A robot's turret must turn ±180° and be caught 0.8° beyond either end. A peg under the turret pushes a loose piece along a track on the base until the track's end stops both. Please design that loose piece.

Heights count from the milled seat it slides on. The track's middle lies 208 mm from the turret's axis, where the peg arrives at 180°, and the track runs square to that radius. The peg is 30 mm across, on the same 208 mm radius, and ends at height 30. The turret's underside is at 92, and a plate with screw heads under it passes over the track at 81.

A bolted housing forms the track. Up to height 12 it is 34 wide and 108 long, with 7 mm corner radii. From 12 to 26 it is a slot 22 wide and 88 long, with 6 mm radii.

The drive pushes with 24 kN; a crash reaches 49 kN before the peg gives way. Expect coolant mist and chips. We need 400 a year.

The piece has to slide freely, stay captive and take the peg's push above the housing, so I make it a foot with an upright horn.

The catch angle sets the horn's length. The peg's centre ends 208 x sin 0.8° = 3 mm past the middle, so half the slot less peg radius and overrun leaves 44 - 15 - 3 = 26 mm. The foot is 45 mm long and stays 0.5 mm short of its track's end, so the horn always lands first. Widths of 33.8 and 21.8 mm and a foot height of 11.8 mm leave 0.2 mm of play. The 8 mm corners clear the track's radii.

At 48 mm high, the horn overlaps the peg by 18 mm. In a crash, 49 kN acts about 20 mm above the slot's reaction; on a section modulus of 1915 mm³ that is 512 MPa. Mild steel would yield, so I use 42CrMo4, quenched and tempered, at about 650 MPa yield. It is milled from a block held by its foot, then faced off. It is not painted: a coat of 0.06 to 0.1 mm on each side would take 0.12 to 0.2 mm, up to all of the play, and the top of the horn needs that play too, when the housing is lowered over it. It is blackened, which adds only about 0.001 mm, and greased against the coolant mist.

CAD program (CadQuery, mm):

```python
"""Trailing stop."""

import cadquery as cq

STOP_PLAY = 0.2
STOP_HORN, STOP_FOOT = (22, 26, 48), (34, 45, 12)  # wide, long and high

foot = (
    cq.Workplane("XY")
    .rect(STOP_FOOT[0] - STOP_PLAY, STOP_FOOT[1])
    .extrude(STOP_FOOT[2] - STOP_PLAY)
    .edges("|Z")
    .fillet(8)
)
horn = (
    cq.Workplane("XY")
    .rect(STOP_HORN[0] - STOP_PLAY, STOP_HORN[1])
    .extrude(STOP_HORN[2])
    .edges("|Z")
    .fillet(8)
)
stop = foot.union(horn)

result = stop
```
